A boat's battery is held under a flat metal strap. Metal must not chafe the case, and the two must not rattle as the hull slaps over waves.

- The battery's flat top is 251 mm long, within an overall 257 mm.
- The strap lies centrally along it and is 56 mm wide.
- The gap between them is nominally 2.7 mm, and varies with the battery's height and the strap's bends.
- The part stays with the strap when the battery is lifted out.
- Bilge damp and salt; it must not soak up water.
- Needed: 60 a year, one per boat.

A gap that varies calls for something soft and thicker than the gap. I take 4 mm closed-cell EPDM sponge. Closing it to 2.7 mm squeezes it by a third, so it still touches if the gap opens by a few tenths, and closed cells don't hold bilge water.

It is laser-cut from sheet as a plain strip, 237 x 52 mm with 3 mm corners. That keeps it 2 mm inside each edge of the strap, where it can't be caught when the strap is lifted. It also stops 10 mm short of the battery's ends, clear of the strap's bends. Glued to the strap, it comes away with it.

CAD program (build123d, mm):

```python
"""Battery pad."""

from build123d import *

BATTERY = (257, 155, 124)
PAD_T = 4
STRAP_W = 56


def outline(points, radius=0.0, plane=Plane.XY):
    """A closed sketch through these corners."""
    with BuildSketch(plane) as sketch:
        with BuildLine():
            Polyline(*points, close=True)
        make_face()
        if radius:
            fillet(sketch.vertices(), radius)
    return sketch.sketch


def plate(points, thickness, radius=0.0):
    extrude(outline(points, radius), thickness, dir=(0, 0, 1))


def mirrored(half):
    """A whole outline from its half on the +y side."""
    return [*half, *((x, -y) for x, y in half[::-1] if y)]


def rectangle(length, width, x=0.0):
    return mirrored([(x - length / 2, width / 2), (x + length / 2, width / 2)])


with BuildPart() as pad:
    plate(rectangle(BATTERY[0] - 20, STRAP_W - 4), PAD_T, 3)

result = pad.part
```
